A robot's end stop has two steel buffer tubes, 26 mm outside and 19 mm in the bore, open toward a hardened steel lever. We need something on the open end so that the lever doesn't land steel on steel in ordinary use: two a robot, 600 a year. The bore is 40 mm deep and free but for a screw head at its bottom.

The lever comes on almost squarely, 13° off, and can press with 30 kN when the drive leans on the stop. The tube takes that load, not your part. It must stay in by itself with the tube lying level, go in by hand tools, and stand grease and coolant mist. A tube struck at full speed is thrown away, cap and all.

Since the tube does the stopping, this piece only has to soften the touch and stay put. I make it a mushroom in TPU, which is tough and stands grease.

The head is 26 mm across, flush with the tube, and 3 mm thick. Only the tube's rim backs it, π/4 × (26² − 19²) = 247 mm², so at 30 kN it sees at least 30,000 / 247 = 121 MPa there: it squeezes flat and the steel behind carries on. A thicker head would add travel before the stop holds.

A solid plug 6 mm long goes into the bore. A 0.5 mm chamfer starts it. At 19.5 mm it is 0.5 over the hole, so that it holds without glue. Only 0.1 over wouldn't do: soft rod turns to about ±0.1 mm and a drilled bore can be 0.2 mm large, so a 19.0 mm plug could meet a 19.2 mm hole and drop out. The 19.5 mm plug keeps 0.2 to 0.6 mm of squeeze and still goes in with a mallet. At 600 a year I turn it from extruded rod, because a mould isn't worth having for such a plain shape.

The part in CadQuery (millimetres):

```python
"""Buffer cap."""

import cadquery as cq

LEAD = 0.5  # lead-in chamfer

BUFFER_D = 26
BUFFER_BORE = 19
BUFFER_CAP_T = 3

cap = (
    cq.Workplane("XY", origin=(0, 0, -BUFFER_CAP_T))
    .circle(BUFFER_D / 2)
    .extrude(BUFFER_CAP_T)
    .edges("%CIRCLE")
    .chamfer(LEAD)
)

# the plug grips even when it is turned small and the bore is drilled large
plug = (
    cq.Workplane("XY")
    .circle((BUFFER_BORE + 0.5) / 2)
    .extrude(6)
    .faces(">Z")
    .edges()
    .chamfer(LEAD)
)

result = cap.union(plug)
```
